A steel gear pin, 2.5 mm thick, stands between two glass-filled nylon housings. Something must hold each of its ends without crushing the nylon.

- The pin does not turn. It is pushed in by hand from the gear side.
- Worst load on one end: 330 N, across the pin, at the deeper of the two seats, when the drive stalls. The other end takes less.
- Seats in the nylon: 4.465 mm across, 1.8 mm deep in one housing and 1.95 mm in the other, each with a 0.3 mm lead-in at the mouth.
- A turning gear may touch the end of this part, and must never rub on the nylon. The gear's nearest face is 0.25 mm from the nylon in the first housing and 0.15 mm in the second.
- The same part serves both ends: 100,000 a year.

Straight in the nylon, the pin would press with 330 / (2.5 x 1.65) = 80 MPa, too near the limit of damp nylon. A sleeve of 4.5 mm spreads the same load to 330 / (4.5 x 1.35) = 54 MPa over the length that really grips.

Brass C360 turns quickly and lets a steel gear touch it without seizing. At 100,000 a year it comes off a bar lathe, knurled outside to hold in the nylon and reamed to 2.5 mm for a push fit on the pin.

The length is 2 mm. In both seats the bush then stands proud, by 0.2 and 0.05 mm, so the gear meets brass and still has end play. A 0.3 mm chamfer outside guides the bush into its seat. At the other end a 0.3 mm countersink guides the pin.

The model, in CadQuery:

```python
"""Bush."""

import cadquery as cq

LEAD_IN = 0.3
CENTRE_PIN = (2.5, 15.8)
BUSH_D = 4.5
BUSH_LENGTH = 2
bore = CENTRE_PIN[0]

result = (
    cq.Workplane("XY")
    .circle(BUSH_D / 2)
    .extrude(BUSH_LENGTH)
    .faces("<Z")
    .edges()
    .chamfer(LEAD_IN)
    .faces(">Z")
    .workplane(origin=(0, 0, BUSH_LENGTH))
    .cskHole(bore, bore + 2 * LEAD_IN, 90)
)
```
